A relay pin, 0.5 mm thick and 3.5 mm long, plugs straight down into this contact, which must carry 10 A and let the pin go again when the relay is changed. The contact is welded to a copper seat, 3.5 mm wide and 3.8 mm deep, which lies 7.9 mm below the face that the relay rests on. Only the 2.3 mm next to the seat's free edge is level; behind that it bends down into its bar. The plastic floor under the relay is 1 mm thick, so 6.9 mm of height is free, and ribs leave 4.2 mm across the pin's thickness. Every relay has three such pins, which makes 1,500,000 contacts a year.

The contact is a lyre: one strip of phosphor bronze, 0.4 x 3.6 mm, with a flat base for the weld and two leaves that lean together. The base sits flush with the seat's free edge and overhangs the bend by 1.3 mm, so the weld has 1.1 x 2.3 = 2.5 mm² of level copper. Bronze keeps its spring when warm. Stamping and forming suit 1.5 million a year, and the piece is tinned.

The leaves share the current over 2 x 0.4 x 3.6 = 2.9 mm², or 3.5 A/mm². They stand 0.1 mm apart, so the pin moves each by 0.2 mm; I estimate 6 N per leaf. Pulling one pin then takes about 2 x 6 x 0.3 = 3.6 N.

The throat is 5.5 mm above the seat, and the pin's end reaches 1.1 mm past it. Above the throat the leaves flare at 35° to catch a pin that is off centre. Bends of 1 mm radius make the lyre 3.5 mm across, inside the 4.2 mm between the ribs, and it stands about 6.7 mm tall.

The model, in CadQuery:

```python
"""Load contact."""

from math import cos, radians, sin
import cadquery as cq


def polar(centre, radius, angle):
    return centre[0] + radius * cos(radians(angle)), centre[1] + radius * sin(radians(angle))


CONTACT_T = 0.4
LYRE_W = 3.6
LYRE_BASE = 1.1
LYRE_R = 1
LYRE_GAP = 0.1
LYRE_LEAN = 18
LYRE_FLARE = 35
LYRE_TIP = 0.6
LEAF = ((LYRE_BASE - LYRE_GAP - CONTACT_T) / 2 + LYRE_R * (2 * cos(radians(LYRE_LEAN)) - 1)) / sin(radians(LYRE_LEAN))

# Bend centres and radii
R_IN = LYRE_R - CONTACT_T / 2
R_OUT = LYRE_R + CONTACT_T / 2
LOWER = (LYRE_BASE / 2, CONTACT_T / 2 + LYRE_R)
UPPER = polar(polar(LOWER, 2 * LYRE_R, LYRE_LEAN), LEAF, 90 + LYRE_LEAN)

# Angles at which the bends start, pass their middle and end
LOWER_MID = (LYRE_LEAN - 90) / 2
UPPER_START = 180 + LYRE_LEAN
UPPER_END = 180 - LYRE_FLARE
UPPER_MID = (UPPER_START + UPPER_END) / 2

half = (
    cq.Workplane("XZ")
    .moveTo(0, 0)
    .lineTo(LYRE_BASE / 2, 0)
    .threePointArc(polar(LOWER, R_OUT, LOWER_MID), polar(LOWER, R_OUT, LYRE_LEAN))
    .lineTo(*polar(UPPER, R_IN, UPPER_START))
    .threePointArc(polar(UPPER, R_IN, UPPER_MID), polar(UPPER, R_IN, UPPER_END))
    .lineTo(*polar(polar(UPPER, R_IN, UPPER_END), LYRE_TIP, 90 - LYRE_FLARE))
    .lineTo(*polar(polar(UPPER, R_OUT, UPPER_END), LYRE_TIP, 90 - LYRE_FLARE))
    .lineTo(*polar(UPPER, R_OUT, UPPER_END))
    .threePointArc(polar(UPPER, R_OUT, UPPER_MID), polar(UPPER, R_OUT, UPPER_START))
    .lineTo(*polar(LOWER, R_IN, LYRE_LEAN))
    .threePointArc(polar(LOWER, R_IN, LOWER_MID), polar(LOWER, R_IN, -90))
    .lineTo(0, CONTACT_T)
    .close()
    .extrude(LYRE_W / 2, both=True)
)

contact = half.union(half.mirror("YZ"))

result = contact
```
